- Job: carries a servo motor on its machine and holds the front shaft bearing. 20,000 a year.
- Datum: mounting face z = 0, +z toward the shaft's tip, origin on the axis.
- Machine: 80 mm square flange, four M6 bolts on a 90 mm circle at the corners, heads behind the flange; pilot 70 h7, 3 mm high.
- Bearing: 47 mm outside, from z = -1.7 to -15.7. Its outer ring must slide.
- Bearing retainer: flange 66.9 mm across, seated at z = -3, with three M3 screws on a 59 mm circle at 90, 210 and 330 degrees, reaching z = -11.
- Housing: a frame ring from the joint at z = -15 to z = -23, then the frame. The spigot centres both in their 74 mm bore, which steps out to 75 mm at z = -26, where the stator stack begins. Four M4 screws come from behind at (21, 36) and its quarter turns, reaching z = -6.8.
- Winding end: 70.8 mm across, reaching forward to z = -15.8.
- Loads: 568 N radially at the bearing; 7.1 N m about the axis.

The bracket must tie pilot, mounting face and bearing seat to one axis. At this volume I die-cast it in A380 and turn those three in one clamping, centred on the finished rear spigot.

The seat is 47 H7 and 12 mm long, so the ring slides; 568 N over 47 x 12 mm is only 1 MPa. A 67 mm recess inside the pilot takes the retainer and leaves a pilot wall of 1.5 mm.

Behind the 8 mm flange, R7 hollows at the corners clear the bolt heads. The spigot is 73.94 mm outside and 10.5 mm long. Its 71.4 mm bore passes round the winding with 0.3 mm a side. Between bearing housing and spigot the casting is hollow, with three ribs behind the retainer's screws.

The M4 threads are 9.5 mm deep, and their holes end about 3.5 mm short of the mounting face, so they open no path for water.

The part in build123d (millimetres):

```python
"""Front bracket."""

import math
from build123d import *

SIDE = 80
FLAT = 51  # width of each side between the corner reliefs
RELIEF_R = 7
EDGE_R = 2.5
FLANGE_T = 8
FLANGE_R = 6
FLANGE_BLEND = 1
MOUNT_PCD = 90  # IEC 72 style flange: four M6 bolts
MOUNT_D = 7
PILOT_D = 70  # h7
PILOT_H = 3
PILOT_WALL = 1.5
GROOVE_Z = -1
RING_Z = -15  # front bracket to frame ring
FRAME_Z = -23  # frame ring to frame
STOCK = 0.5  # on faces that are machined
DRAFT = 1.5
CORE_DRAFT = 3
SCREW_AT = (21, 36)
POCKET_R = 4.5
TIE_THREAD = 9.5
PITCH = {2: 0.4, 3: 0.5, 4: 0.7}
CLEARANCE = {2: 2.4, 3: 3.4, 4: 4.5}
FRONT_BORE_D = 74  # ahead of the stack, which stops on the step between the two bores
SPIGOT_PLAY = 0.06
SPIGOT_D = FRONT_BORE_D - SPIGOT_PLAY
SPIGOT_BORE = 71.4
SPIGOT_L = 2.5  # how far the front bracket reaches into the frame
LEAD_IN = 0.5
SMALL_LEAD_IN = 0.3
FRONT_BEARING = (20, 47, 14, 28.6)  # 6204: bore, outside, width, inner ring's outside
SEAT_PLAY = 0.02  # H7
RETAINER_T = 2
RETAINER_Z = GROOVE_Z - RETAINER_T
RETAINER_SEAT_D = PILOT_D - 2 * PILOT_WALL
RETAINER_PCD = 59
RETAINER_THREAD = 9
FRONT_SEAT_D = FRONT_BEARING[1] + SEAT_PLAY
FRONT_WEB_Z = -7
FRONT_HOUSING_D = 55
RIB_W = 6.5
UP = (Align.CENTER, Align.CENTER, Align.MIN)
DOWN = (Align.CENTER, Align.CENTER, Align.MAX)


def lean(height, angle):
    return abs(height) * math.tan(math.radians(angle))


def polar(radius, angle):
    return radius * math.cos(math.radians(angle)), radius * math.sin(math.radians(angle))


def turned(point, angle):
    c, s = polar(1, angle)
    return point[0] * c - point[1] * s, point[0] * s + point[1] * c


TIE_SCREWS = [turned(SCREW_AT, 90 * k) for k in range(4)]
COVER_SCREWS = [(-x, y) for x, y in TIE_SCREWS]
MOUNT_HOLES = [polar(MOUNT_PCD / 2, 45 + 90 * k) for k in range(4)]
RETAINER_SCREWS = [polar(RETAINER_PCD / 2, 90 + 120 * k) for k in range(3)]


def polygon(points, plane=Plane.XZ):
    """A closed outline, by default a half section (radius, z); a third number rounds that corner."""
    with BuildSketch() as sketch:
        Polygon(*[p[:2] for p in points], align=None)
        for x, y, radius in (p for p in points if len(p) == 3):
            fillet(sketch.vertices().sort_by_distance((x, y, 0))[0], radius)
    face = sketch.face()
    return plane * (face if face.normal_at().Z > 0 else -face)


def body_outline(pockets=False):
    """The motor's section, with or without four open pockets for screw heads."""
    with BuildSketch() as sketch:
        Rectangle(SIDE, SIDE)
        with GridLocations(FLAT + SIDE / 2, FLAT + SIDE / 2, 2, 2):
            RectangleRounded(SIDE / 2, SIDE / 2, RELIEF_R, mode=Mode.SUBTRACT)
        corners = [turned((s * FLAT / 2, SIDE / 2), 90 * k) for k in range(4) for s in (1, -1)]
        if pockets:
            x, y = SCREW_AT[0] - POCKET_R, SCREW_AT[1] - POCKET_R
            with PolarLocations(0, 4):
                with Locations((x + SIDE / 4, y + SIDE / 4)):
                    RectangleRounded(SIDE / 2, SIDE / 2, POCKET_R, mode=Mode.SUBTRACT)
            corners = [turned(p, 90 * k) for k in range(4) for p in ((-FLAT / 2, SIDE / 2), (x, SIDE / 2), (FLAT / 2, y))]
        fillet([sketch.vertices().sort_by_distance((*p, 0))[0] for p in corners], EDGE_R)
    return sketch.face()


def drafted(outline, start, end, angle):
    """The outline drawn from z = start to z = end; its walls lean in by the angle, or out if that is negative."""
    way, prisms = math.copysign(1, end - start), []
    for face in outline.faces():
        with BuildPart() as prism:
            extrude(Pos(0, 0, start) * face, amount=abs(end - start), dir=(0, 0, way))
            draft([f for f in prism.faces() if abs(f.normal_at().Z) < 0.01], Plane((0, 0, start), z_dir=(0, 0, way)), angle)
        prisms.append(prism.solid())
    return prisms


def tapped_hole(d, depth):
    """A blind tapped hole that runs down from z = 0, with the drill's run-out and point."""
    core, end = (d - PITCH[d]) / 2, depth + 2 * PITCH[d]
    with BuildPart() as hole:
        revolve(polygon([(0, 0), (d / 2, 0), (d / 2, -depth), (core, -depth), (core, -end), (0, -end - lean(core, 20))]), Axis.Z)
    return hole.part


def front_casting():
    """The front bracket as it leaves the die, which parts at the flange's face."""
    spigot_end, seat_end, floor = FRAME_Z - SPIGOT_L - STOCK, RING_Z - STOCK, RETAINER_Z + STOCK
    seat_r, pilot_in, rim_r = FRONT_SEAT_D / 2 - STOCK, RETAINER_SEAT_D / 2 - STOCK, SPIGOT_BORE / 2 - STOCK / 2
    with BuildPart() as casting:
        with BuildSketch(mode=Mode.PRIVATE) as flange:
            RectangleRounded(SIDE, SIDE, FLANGE_R)
        add(drafted(flange.sketch, STOCK, -FLANGE_T, DRAFT))
        fillet(casting.faces().sort_by(Axis.Z)[0].edges(), FLANGE_BLEND)
        add(drafted(body_outline(), STOCK, RING_Z - STOCK, DRAFT))
        # pilot and spigot
        revolve(polygon([(0, PILOT_H + STOCK), (PILOT_D / 2 + STOCK, PILOT_H + STOCK), (PILOT_D / 2 + STOCK + 0.2, STOCK), (0, STOCK)]), Axis.Z)
        revolve(polygon([(0, RING_Z), (FRONT_BORE_D / 2 + STOCK + 0.2, RING_Z), (FRONT_BORE_D / 2 + STOCK - 0.1, spigot_end), (0, spigot_end)]), Axis.Z)
        # recess inside the pilot, for the retainer
        revolve(polygon([(0, floor), (pilot_in - 0.2, floor, 0.8), (pilot_in + 0.2, PILOT_H + 1), (0, PILOT_H + 1)]), Axis.Z, mode=Mode.SUBTRACT)
        # room for the end windings, and the cored bearing seat
        revolve(polygon([(0, spigot_end), (rim_r, spigot_end), (rim_r - 0.85, FRONT_WEB_Z, 1.5), (FRONT_HOUSING_D / 2 + 0.4, FRONT_WEB_Z, 1.5),
                         (FRONT_HOUSING_D / 2 - 0.1, seat_end), (seat_r + 0.25, seat_end), (seat_r - 0.3, floor), (0, floor)]), Axis.Z, mode=Mode.SUBTRACT)
        # three ribs carry the retainer's screws
        with BuildSketch(mode=Mode.PRIVATE) as ribs:
            with PolarLocations(RETAINER_PCD / 2 + 1.2, 3, 90):
                Rectangle(11.5, RIB_W + 1)
        add(drafted(ribs.sketch, FRONT_WEB_Z + 1, seat_end, CORE_DRAFT))
        # cored leads for the holes, and a pocket in each lobe that takes no screw
        for places, d, top, depth in ((MOUNT_HOLES, MOUNT_D - STOCK, -FLANGE_T, FLANGE_T + STOCK), (TIE_SCREWS, 3.2, RING_Z - STOCK, 10),
                                      (COVER_SCREWS, CLEARANCE[4], RING_Z - STOCK, 12)):
            with Locations(*[(x, y, top) for x, y in places]):
                Cone(d / 2, d / 2 - lean(depth, DRAFT), depth, align=UP, mode=Mode.SUBTRACT)
    return casting.part


spigot_end, seat_r, recess_r = FRAME_Z - SPIGOT_L, FRONT_SEAT_D / 2, RETAINER_SEAT_D / 2
c, small = LEAD_IN, SMALL_LEAD_IN
with BuildPart() as bracket:
    add(front_casting())
    # joint face and spigot
    revolve(polygon([(SIDE, RING_Z), (SPIGOT_D / 2, RING_Z), (SPIGOT_D / 2, spigot_end + c), (SPIGOT_D / 2 - c, spigot_end),
                     (SPIGOT_BORE / 2, spigot_end), (SPIGOT_BORE / 2, RING_Z), (0, RING_Z), (0, spigot_end - 1), (SIDE, spigot_end - 1)]), Axis.Z, mode=Mode.SUBTRACT)
    # mounting face, pilot, recess and bearing seat, turned in one clamping on the finished spigot
    revolve(polygon([(SIDE, 0), (PILOT_D / 2, 0), (PILOT_D / 2, PILOT_H - small), (PILOT_D / 2 - small, PILOT_H), (recess_r + small, PILOT_H),
                     (recess_r, PILOT_H - small), (recess_r, RETAINER_Z), (seat_r + c, RETAINER_Z), (seat_r, RETAINER_Z - c), (seat_r, RING_Z),
                     (0, RING_Z), (0, PILOT_H + 1), (SIDE, PILOT_H + 1)]), Axis.Z, mode=Mode.SUBTRACT)
    with Locations(*MOUNT_HOLES):
        Cylinder(MOUNT_D / 2, FLANGE_T, align=DOWN, mode=Mode.SUBTRACT)
    with Locations(*[(x, y, RETAINER_Z) for x, y in RETAINER_SCREWS]):
        add(tapped_hole(3, RETAINER_THREAD), mode=Mode.SUBTRACT)
    with Locations(*[Location((x, y, RING_Z), (180, 0, 0)) for x, y in TIE_SCREWS]):
        add(tapped_hole(4, TIE_THREAD), mode=Mode.SUBTRACT)

result = bracket.part
```
